A 112 g ducted quadcopter needs its airframe and blade guards, within 130 mm square; x is forward, z up from the ground, origin mid rotor square. Motors sit at x, y = ±30.05, z = 8, each on four M2 screws from below on a 9 mm circle, and pull up with 1.8 N; their 50.8 mm propellers have tips at z 21 to 23, which a 10 N push on a guard must not reach. It also carries a 28.5 mm square board, edges facing the motors, underside z = 23.5, with a micro USB socket plugged from below at (8.8, 0), on rubber mounts seated at z = 22, 18.4 mm out on both axes, the two at the sides held by 1.7 mm screws from above; a recorder bridge resting at z = 24.5, held by 1.7 mm screws, one up through the front mount's post and one down into the rear mount's; a hood's feet at (54.4, ±6.4, 19.3); a lamp strip at x = -50, z = 18.5, screwed at y = ±7.9; a battery plug, tied up at (-16.8, 16.8) with its top at z = 11.4; and, band-held against two push-in rubber pads, a 25 x 52 x 11 mm pack lying crosswise, its long edges rounded to 2.5 mm, top at z = 12, for 10,000 aircraft a year.

One injection moulding in PP does the whole job: it is light, and it bends in a crash where a stiffer plastic would crack.

Each guard is a ring of 55 mm bore, 5.2 mm tall and 1.3 mm thick just above the ledge inside its foot, which leaves 2.1 mm to the blade tips. Four 1.6 mm struts meet each motor seat at a tangent. A deeper arm runs to the central bay; carrying all 1.8 N alone it would see about 10 MPa at its most stressed place, 2.8 x 2.4 mm. Webs tie neighbouring rings together, so that a push is shared.

The rings are notched down to z = 22.3 where the board's edges overhang them. Posts of 4 mm carry the rubber mounts, and three of them are cored from below to keep walls even. Kerbs under the bay's rim hold the pack fore and aft with 0.4 mm of play a side, and hooks take the band.

All faces draw up or down from a parting line that follows the rings' lower edge and steps down to the bay's floor, so the mould needs no slides. The 10 N push is still to be tested.

The part in CadQuery (millimetres):

```python
"""Frame."""

from math import cos, hypot, radians, tan
import cadquery as cq

DRAFT = tan(radians(1))
DIAGONAL = 85
HALF = DIAGONAL / 2 * cos(radians(45))
RING_OUT, RING_IN, RING_Z, RING_TOP, RING_LIP = 28.8, 27.5, 19.3, 24.5, 0.9
LEDGE_R, LEDGE_H = 26.2, (0.8, 1.4)  # inside each ring, below the blade tips; its height at the rim and at the wall
SEAT_Z, SEAT_TOP, SEAT_FLAT = 5.7, 8, 9
STRUT_PITCH, STRUTS, STRUT_OFFSET, STRUT_W = 72, 4, 7.3, 1.6
STRUT_UPPER = [(SEAT_FLAT, SEAT_TOP), (19.2, 13.4), (LEDGE_R + 0.3, RING_Z + 0.7)]
STRUT_LOWER = [(SEAT_FLAT, SEAT_Z), (20.8, 11.8), (28.5, 18.9)]
SEAT_VENT_AT, SEAT_VENT_D, SEAT_BORE = 7.4, 1.3, 4.4
WEB_AT, WEB_R, WEB_T, TIE_AT = 47.4, 6.2, 1.1, 32.4
FLOOR_Z, FLOOR_TOP, FLOOR_W = 12.6, 13.8, 26.2
ARM_W, ARM_KNEE, CROSS_T, CROSS_TOP = 3, 11.4, 1.3, 18.8  # an arm from the bay to each seat, and a cross of ribs between the arms
ARM_UPPER = [(STRUT_OFFSET, SEAT_TOP), (SEAT_FLAT, SEAT_TOP), (15, 14), (22, 16.4), (LEDGE_R, RING_Z)]
ARM_LOWER = [(STRUT_OFFSET, SEAT_Z), (10.5, SEAT_Z), (15.8, ARM_KNEE), (21.5, ARM_KNEE), (23.5, FLOOR_Z)]
KERB_T, KERB_L, KERB_Z = 1.2, 4, 9.2
GRIP, GRIP_STEM, GRIP_AT, GRIP_RECESS = (10, 1), 3, 9.4, 0.4  # non-slip rubber pads, buttoned into the floor
POST_D, POST_TOP, POST_CORE_D, POST_CORE_TOP, RIB_W = 4, 22, 2.2, 15.5, 9.6  # posts hollowed from below
HOOK_END, HOOK_W, HOOK_SEAT, HOOK_TIP, HOOK_TOP = 24, 2.7, 14.7, 1.7, 16.4
NOTCH_L, NOTCH_Z = 17, 22.3
FOOT_X, FOOT_Y, LUG_R, LUG_Z = 54.4, 6.4, 2.8, 17.7
EAR_ANGLE, EAR, EAR_TOP, EAR_SLOPE = 216, (2, 3.4), 25.8, 20
LIGHT_X, LIGHT_Z, LIGHT_HOLES, LIGHT_BOSS_D, LIGHT_BOSS_H = -50, 18.5, 7.9, 3.8, 4.8  # between the rear rings
PILOT_17 = 1.35
CLEAR_17 = 1.9
CLEAR_2 = 2.2
MOTOR_PCD = 9
BOARD_W = 28.5
BOARD_HOLES = 26
POST_AT = BOARD_HOLES * cos(radians(45))
POSTS = [(POST_AT, 0), (-POST_AT, 0), (0, POST_AT), (0, -POST_AT)]
DAMPER_CUP = (3.5, 0.5)
BOARD_TURN = 45
USB_AT, WINDOW = (6.2, -6.2), (8.8, 11)  # the board's socket, on the board's own axes, points down; the bay's window passes a micro USB plug's 8.5 x 10.6 grip
BATTERY = (25, 52, 11)
BATTERY_PLAY = 0.3  # at the floor's underside; the drafted kerbs leave 0.4 where they meet the pack's flank


def both_sides(points):
    """A half outline in (x, y), closed by its mirror image."""
    return points + [(x, -y) for x, y in reversed(points) if y]


def about_middle(slot):
    """Heights and half widths, as a closed outline in (y, z)."""
    return [(y, z) for z, y in both_sides(slot)]


def motor_spider():
    """Four struts that leave the ring's underside and close as a pentagon round the motor seat, and the arm that runs to the bay."""
    bay, sides = DIAGONAL / 2 - FLOOR_W / 2, 360 // STRUT_PITCH
    arm_section = (
        cq.Workplane("YZ")
        .polyline(about_middle([(SEAT_Z, ARM_W / 2 - (RING_Z - SEAT_Z) * DRAFT), (RING_Z, ARM_W / 2)]))
        .close()
        .extrude(DIAGONAL / 2)
    )
    arm = (
        cq.Workplane("XZ")
        .polyline([*ARM_LOWER, (bay + 0.2, FLOOR_Z), (bay + 0.2, FLOOR_TOP), (bay - 0.3, RING_Z), *reversed(ARM_UPPER)])
        .close()
        .extrude(ARM_W, both=True)
        .intersect(arm_section)
    )
    plan = (
        cq.Workplane("XY")
        .transformed(rotate=(0, 0, STRUT_PITCH / 2))
        .polygon(sides, (2 * STRUT_OFFSET + STRUT_W) / cos(radians(STRUT_PITCH / 2)))
        .extrude(RING_TOP)
    )
    strut = (
        cq.Workplane("XY")
        .box(STRUT_W, RING_OUT, RING_TOP, centered=(True, False, False))
        .translate((STRUT_OFFSET, -RING_OUT, 0))
    )
    for i in range(STRUTS):
        plan = plan.union(strut.rotate((0, 0, 0), (0, 0, 1), i * STRUT_PITCH))
    vents = cq.Workplane("XY").polarArray(SEAT_VENT_AT, STRUT_PITCH / 2, 360, sides).circle(SEAT_VENT_D / 2).extrude(RING_TOP)
    screws = cq.Workplane("XY").polarArray(MOTOR_PCD / 2, 45, 360, 4).circle(CLEAR_2 / 2).extrude(RING_TOP)
    seat_bore = cq.Workplane("XY").circle(SEAT_BORE / 2).extrude(RING_TOP)
    return (
        cq.Workplane("XZ")
        .moveTo(*STRUT_UPPER[0])
        .lineTo(0, SEAT_TOP)
        .lineTo(0, SEAT_Z)
        .lineTo(*STRUT_LOWER[0])
        .threePointArc(*STRUT_LOWER[1:])
        .lineTo(STRUT_LOWER[-1][0], STRUT_UPPER[-1][1])
        .lineTo(*STRUT_UPPER[-1])
        .threePointArc(STRUT_UPPER[1], STRUT_UPPER[0])
        .close()
        .revolve(360, (0, 0, 0), (0, 1, 0))
        .intersect(plan)
        .cut(vents)
        .cut(screws)
        .cut(seat_bore)
        .union(arm.rotate((0, 0, 0), (0, 0, 1), 225))
    )


centres = [(a * HALF, b * HALF) for a in (1, -1) for b in (1, -1)]
height = RING_TOP - RING_Z
lean = height * DRAFT

# arched web between two rings
web = (
    cq.Workplane("XZ")
    .polyline([(WEB_R, RING_Z), (WEB_R + WEB_T + lean, RING_Z), (WEB_R + WEB_T, RING_TOP), (WEB_R + lean, RING_TOP)])
    .close()
    .revolve(140, (0, 0, 0), (0, 1, 0))
    .rotate((0, 0, 0), (0, 0, 1), 110)
)

# the duct, with its ledge and its flared lip
bore = (
    cq.Workplane("XZ")
    .polyline([
        (0, LUG_Z), (LEDGE_R, LUG_Z), (LEDGE_R, RING_Z + LEDGE_H[0]), (RING_IN, RING_Z + LEDGE_H[1]),
        (RING_IN + lean, RING_TOP - RING_LIP), (RING_IN + 0.35, RING_TOP), (RING_IN + 0.35, EAR_TOP), (0, EAR_TOP),
    ])
    .close()
    .revolve(360, (0, 0, 0), (0, 1, 0))
)

# for the battery band
hook_gap = (
    cq.Workplane("XZ")
    .polyline([(POST_AT, HOOK_SEAT), (HOOK_END - HOOK_TIP - 0.1, HOOK_SEAT), (HOOK_END - HOOK_TIP + 0.1, HOOK_TOP), (POST_AT, HOOK_TOP)])
    .close()
    .extrude(HOOK_W, both=True)
)
hook = (
    cq.Workplane("XY", origin=((HOOK_END + POST_AT) / 2, 0, FLOOR_Z))
    .rect(HOOK_END - POST_AT, HOOK_W)
    .extrude(HOOK_TOP - FLOOR_Z, taper=1)
    .cut(hook_gap)
)

# board post with its cross rib to the rings
rib = (
    cq.Workplane("YZ", origin=(POST_AT, 0, 0))
    .polyline(about_middle([(FLOOR_Z + 0.3, POST_D / 2 + 0.4), (RING_Z, RIB_W / 2), (POST_TOP - 0.5, RIB_W / 2)]))
    .close()
    .extrude(WEB_T, both=True)
)
post = (
    cq.Workplane("XZ")
    .polyline([(POST_AT - 0.7, FLOOR_Z), (POST_AT + 0.7, FLOOR_Z), (POST_AT + 0.55, POST_TOP), (POST_AT - 0.55, POST_TOP)])
    .close()
    .extrude(RIB_W, both=True)
    .intersect(rib)
    .union(cq.Workplane(obj=cq.Solid.makeCone(
        POST_D / 2 + (POST_TOP - FLOOR_Z) * DRAFT, POST_D / 2, POST_TOP - FLOOR_Z, cq.Vector(POST_AT, 0, FLOOR_Z))))
    # spigot in the damper's lower cup
    .union(cq.Workplane(obj=cq.Solid.makeCone(
        DAMPER_CUP[0] / 2, DAMPER_CUP[0] / 2 - 0.1, DAMPER_CUP[1], cq.Vector(POST_AT, 0, POST_TOP))))
    .union(hook)
)

# under the floor's rim, beside the pack's flank
start = FLOOR_W / 2 - KERB_T - (BATTERY[0] / 2 + BATTERY_PLAY) / cos(radians(45))
kerb_section = (
    cq.Workplane("YZ", origin=(0, FLOOR_W / 2 - KERB_T / 2, 0))
    .polyline(about_middle([(KERB_Z, KERB_T / 2 - 0.08), (FLOOR_Z, KERB_T / 2)]))
    .close()
    .extrude(FLOOR_W / 2)
)
kerb = (
    cq.Workplane("XZ", origin=(0, FLOOR_W / 2, 0))
    .polyline([(-start, FLOOR_Z), (0.1 - start, KERB_Z), (1.3 - start, KERB_Z), (KERB_L - start, FLOOR_Z)])
    .close()
    .extrude(KERB_T)
    .intersect(kerb_section)
)

ear_slope = (
    cq.Workplane("YZ")
    .polyline([
        (EAR[1] / 2 - 1, EAR_TOP),
        (-EAR[1], EAR_TOP - (1.5 * EAR[1] - 1) * tan(radians(EAR_SLOPE))),
        (-EAR[1], EAR_TOP + 1),
        (EAR[1] / 2 - 1, EAR_TOP + 1),
    ])
    .close()
    .extrude(2 * RING_OUT)
)
ear = (
    cq.Workplane("XY", origin=(RING_OUT + 0.3, 0, RING_Z))
    .rect(*EAR)
    .extrude(EAR_TOP - RING_Z, taper=2)
    .cut(ear_slope)
)

ring = cq.Solid.makeCone(RING_OUT, RING_OUT - lean, height, cq.Vector(0, 0, RING_Z))
rings = cq.Workplane("XY").pushPoints(centres).eachpoint(lambda loc: ring.moved(loc))
webs = cq.Workplane("XY").polarArray(WEB_AT, 0, 360, 4).eachpoint(lambda loc: web.val().moved(loc))
ties = (
    cq.Workplane("XY", origin=(0, 0, RING_Z))
    .polarArray(TIE_AT, 0, 360, 4)
    .rect(WEB_T + 2 * lean, 6)
    .extrude(height, taper=1)
)
frame = cq.Workplane("XY").union(rings).union(webs).union(ties)

# Battery bay
windows = (
    cq.Workplane("XY", origin=(0, 0, FLOOR_Z))
    .transformed(rotate=(0, 0, BOARD_TURN))
    .pushPoints([USB_AT, (-USB_AT[0], -USB_AT[1])])
    .rect(*WINDOW)
    .extrude(FLOOR_TOP - FLOOR_Z)
    .edges("|Z")
    .fillet(1.5)
)
grips = [(0, GRIP_AT), (0, -GRIP_AT)]
stems = cq.Workplane("XY", origin=(0, 0, FLOOR_Z)).pushPoints(grips).circle(GRIP_STEM / 2).extrude(FLOOR_TOP - FLOOR_Z)
recesses = cq.Workplane("XY", origin=(0, 0, FLOOR_Z)).pushPoints(grips).circle(GRIP[0] / 2 + 0.2).extrude(GRIP_RECESS)
floor = (
    cq.Workplane("XY", origin=(0, 0, FLOOR_Z))
    .transformed(rotate=(0, 0, 45))
    .rect(FLOOR_W, FLOOR_W)
    .extrude(FLOOR_TOP - FLOOR_Z)
    .edges("|Z")
    .fillet(2)
    .cut(windows)
    .cut(stems)
    .cut(recesses)
)
cross = (
    cq.Workplane("XY", origin=(0, 0, FLOOR_TOP))
    .placeSketch(cq.Sketch().rect(FLOOR_W + 0.8, CROSS_T, angle=45).rect(FLOOR_W + 0.8, CROSS_T, angle=135).clean())
    .extrude(CROSS_TOP - FLOOR_TOP, taper=1)
)
frame = frame.union(floor).union(cross)
for angle in (0, 90, 180, 270):
    frame = frame.union(post.rotate((0, 0, 0), (0, 0, 1), angle))
for y in (LIGHT_HOLES, -LIGHT_HOLES):
    boss = cq.Solid.makeCone(LIGHT_BOSS_D / 2, LIGHT_BOSS_D / 2 - 0.1, LIGHT_BOSS_H, cq.Vector(LIGHT_X, y, LIGHT_Z))
    frame = frame.union(cq.Workplane(obj=boss))

# Lugs for the canopy's feet, and ears on the rear rings
for side in (1, -1):
    lug = (
        cq.Workplane("XY", origin=(FOOT_X - 2.6, side * (FOOT_Y + 2.6), LUG_Z))
        .slot2D(2 * hypot(2.6, 2.6) + 2 * LUG_R, 2 * LUG_R, -side * 45)
        .extrude(RING_Z - LUG_Z)
    )
    lug_root = (
        cq.Workplane("XY", origin=(FOOT_X - 4.2, side * (FOOT_Y + 4.2), RING_Z))
        .transformed(rotate=(0, 0, -side * 45))
        .rect(2.4, 4.6)
        .extrude(1.6, taper=3)
    )
    frame = frame.union(lug).union(lug_root)
ears = (
    ear.rotate((0, 0, 0), (0, 0, 1), EAR_ANGLE)
    .translate((-HALF, HALF, 0))
    .mirror("XZ", union=True)
)
frame = frame.union(ears)
for x, y in centres:
    frame = frame.cut(bore.translate((x, y, 0)))

# room for the main board's edges
notches = (
    cq.Workplane("XY", origin=(0, 0, NOTCH_Z))
    .polarArray(BOARD_W / 2 + 0.6, 45, 360, 4)
    .rect(4, NOTCH_L)
    .extrude(RING_TOP - NOTCH_Z + 1)
)
frame = frame.cut(notches)

spiders = (
    motor_spider()
    .translate((HALF, HALF, 0))
    .union(kerb.rotate((0, 0, 0), (0, 0, 1), -45))
    .mirror("XZ", union=True)
    .mirror("YZ", union=True)
)
frame = frame.union(spiders)

# the recorder bridge's front screw passes up through this post
holes = [
    cq.Solid.makeCone(CLEAR_17 / 2 - 0.05, CLEAR_17 / 2 + 0.02, POST_TOP + DAMPER_CUP[1] - POST_CORE_TOP, cq.Vector(*POSTS[0], POST_CORE_TOP)),
    cq.Solid.makeCone(CLEAR_17 / 2, CLEAR_17 / 2 - 0.05, POST_CORE_TOP - FLOOR_Z, cq.Vector(*POSTS[0], FLOOR_Z)),
]
for x, y in POSTS[1:]:
    holes.append(cq.Solid.makeCone(PILOT_17 / 2 - 0.1, PILOT_17 / 2, POST_TOP + DAMPER_CUP[1] - FLOOR_Z, cq.Vector(x, y, FLOOR_Z)))
    holes.append(cq.Solid.makeCone(POST_CORE_D / 2 + 0.1, POST_CORE_D / 2, POST_CORE_TOP - FLOOR_Z, cq.Vector(x, y, FLOOR_Z)))
for side in (1, -1):
    holes.append(cq.Solid.makeCylinder(CLEAR_2 / 2, RING_Z - LUG_Z, cq.Vector(FOOT_X, side * FOOT_Y, LUG_Z)))
    holes.append(cq.Solid.makeCylinder(PILOT_17 / 2, LIGHT_BOSS_H, cq.Vector(LIGHT_X, side * LIGHT_HOLES, LIGHT_Z)))
for hole in holes:
    frame = frame.cut(cq.Workplane(obj=hole))

result = frame
```
